Across the front of a carrier's load frame, this bar keeps crates from sliding forward and hides two leads on their way to the side posts. The posts are 30 mm square, with inner faces 370 mm on either side of the middle, and each has a 16 mm hole level with the bar's centre. The leads, 5 mm thick with plugs that pass a 12 mm hole, enter from the front at 215 mm left and 58 mm right of the middle through rubber grommets for 12 mm holes; the crates press with up to 0.38 kN on a slope, it rains, and 20 bars are needed a year.

The bar has to be hollow and weld flat against 30 mm posts, so a sawn length of 30 x 30 x 1.5 mm square tube does both jobs. It is 740 mm long with square ends. Each open end frames the post's 16 mm hole, so a lead passes from bar to post without coming outside.

With all the load in the middle, 0.38 kN x 740 mm / 4 = 70 N m. The section has about 1,500 mm³, which gives 47 MPa. At the nearer hole 59 N m meets about 1,100 mm³, which gives 54 MPa, less than a quarter of what S235 yields at.

Two 12 mm holes are drilled in a jig, at 215 mm left and 58 mm right. They go through the front wall only, so the crate side stays closed and nothing can catch a lead there.

The part in FreeCAD (millimetres):

```python
"""Cable bar."""

import FreeCAD as App
import Part
from FreeCAD import Vector

TUBE, TUBE_WALL = 30, 1.5
RACK_W = 800
BAR_L = RACK_W - 2 * TUBE
BAR_ENTRY_XS = (-215, 58)
GROMMET_HOLE = 12


def rounded_bar(length, size, radius):
    """Square bar along x, centred on the origin, with its four long edges rounded."""
    bar = Part.makeBox(length, size, size, Vector(-length / 2, -size / 2, -size / 2))
    long_edges = [e for e in bar.Edges if e.BoundBox.XLength > length / 2]
    return bar.makeFillet(radius, long_edges)


length = BAR_L
size = TUBE
wall = TUBE_WALL
drilled = [(Vector(x, TUBE / 2, 0), Vector(0, -1, 0), GROMMET_HOLE, 3) for x in BAR_ENTRY_XS]

piece = rounded_bar(length, size, 2 * wall).cut(rounded_bar(length, size - 2 * wall, wall))
for place, way, d, depth in drilled:
    piece = piece.cut(Part.makeCylinder(d / 2, depth, place, way))

result = piece
Part.show(result)
```
